- Non-return flap on the floor intake of a pool cleaning robot: the flow opens it, and it falls shut on the collected dirt when the pump stops.
- Datum: centre of the intake, on its flat upper rim; y points forward.
- The opening is 90 mm in x and 24 mm in y, with 5 mm corners. Its rim is 2 mm wide.
- Two posts stand level with the rim at (±25, −20). Each has a spigot 4 mm across and 1.25 mm high, under a screw head 8 mm across.
- Flow: 55 L/min upward. The flap should rise to about 55°.
- Chlorinated water, 5 to 35 °C, with sand and leaves.
- 50,000 a year.

The flap must seal under almost no force, yet open to a gentle flow. The water arrives at 0.43 m/s, which is 92 Pa, or 0.2 N over the opening. A silicone sheet 1.5 mm thick weighs under 0.01 N in water, so its weight hardly holds it down; being denser than water, it sinks back.

The panel is 98 × 32 mm and laps the opening by 4 mm all round, so it still covers the rim when it lands askew. Two tabs reach back to the posts. They are 12 mm wide at the root, so far less than the panel's full width resists bending, and no hinge pin can jam with sand.

Stiffness is what the flow works against. The screw heads end where the panel begins, which leaves 4 mm for the bend before the opening. Turning even the tabs' 24 mm of width by 55° (0.96 rad) there takes 2 MPa × 24 × 1.5³ / 12 × 0.96 / 4 = 3.2 N mm in common silicone. The flow gives 0.2 N × 16 mm = 3.2 N mm on the shut flap, and less as it rises, so 55° is doubtful. The sheet must therefore be a soft grade: 30 Shore A, at about 1.1 MPa, takes 1.8 N mm.

Holes of 4.2 mm fit over the spigots. The screw heads stop on these and squeeze the sheet to 1.25 mm, by 17%, however hard they are driven. Everything is one flat outline, so it is die cut. The opening angle remains to be tested.

CAD program (build123d, mm):

```python
"""Mouth flap. The flow lifts it; it falls shut on the dirt.

Drawn where it stands in the robot: the brief's datum, the centre of the intake on its rim, lies at (0, -13, 20).
"""

import math
from build123d import *

MOUTH, MOUTH_Z, MOUTH_POSTS = (45, -25, -1), 20, (25, -33)
FLAP_T, FLAP_HOLE, FLAP_LAP = 1.5, 4.2, 4
MOUTH_FLAP = [(19, MOUTH[1] - FLAP_LAP, 1), (20, MOUTH_POSTS[1] - 5.5, 4), (30, MOUTH_POSTS[1] - 5.5, 4), (31, MOUTH[1] - FLAP_LAP, 1),
              (MOUTH[0] + FLAP_LAP, MOUTH[1] - FLAP_LAP, 6), (MOUTH[0] + FLAP_LAP, MOUTH[2] + FLAP_LAP, 6)]


def both(half):
    """The corners of a right half, and their mirror image."""
    return [*half, *[(-x, *rest) for x, *rest in reversed(half)]]


def sides(*spots):
    """Each spot, right and left."""
    return [(s * x, y) for x, y in spots for s in (1, -1)]


def moved_in(corners, inset):
    """The corners after each side has moved inward: inset is one size, or one for the side after each corner."""
    count = len(corners)
    insets = inset if isinstance(inset, list) else [inset] * count
    points = [Vector(*c[:2]) for c in corners]
    hand = math.copysign(1, sum(points[k - 1].cross(points[k]).Z for k in range(count)))
    ways = [(points[(k + 1) % count] - points[k]).normalized() for k in range(count)]
    out = []
    for k, point in enumerate(points):
        turn = ways[k - 1].cross(ways[k]).Z * hand
        point = point + (ways[k] * insets[k - 1] - ways[k - 1] * insets[k]) / turn
        r = corners[k][2] and max(corners[k][2] - math.copysign(1, turn) * min(insets[k - 1], insets[k], key=abs), 0.4)
        out.append((point.X, point.Y, r))
    return out


def rounded(points, radii):
    """Lines and arcs round a closed row of points in space."""
    ends = []
    for k, (point, r) in enumerate(zip(points, radii)):
        back, on = (points[k - 1] - point).normalized(), (points[(k + 1) % len(points)] - point).normalized()
        half = math.radians(back.get_angle(on)) / 2
        ends.append((point + back * (r / math.tan(half)), point + (back + on).normalized() * (r / math.sin(half) - r), point + on * (r / math.tan(half))))
    edges = []
    for k, r in enumerate(radii):
        edges += [Edge.make_three_point_arc(*ends[k])] if r else []
        edges.append(Edge.make_line(ends[k][2], ends[(k + 1) % len(ends)][0]))
    return edges


def outline(corners, at=Plane.XY, inset=0):
    corners = moved_in(corners, inset)
    return rounded([at.from_local_coords((x, y, 0)) for x, y, _ in corners], [r for *_, r in corners])


corners = both(MOUTH_FLAP)
posts = sides(MOUTH_POSTS)
z = MOUTH_Z

with BuildPart() as sheet:
    with BuildSketch(Plane.XY.offset(z)):
        add(Face(Wire(outline(corners))))
        with Locations(*posts):
            Circle(FLAP_HOLE / 2, mode=Mode.SUBTRACT)
    extrude(amount=FLAP_T, dir=(0, 0, 1))

result = sheet.part
```
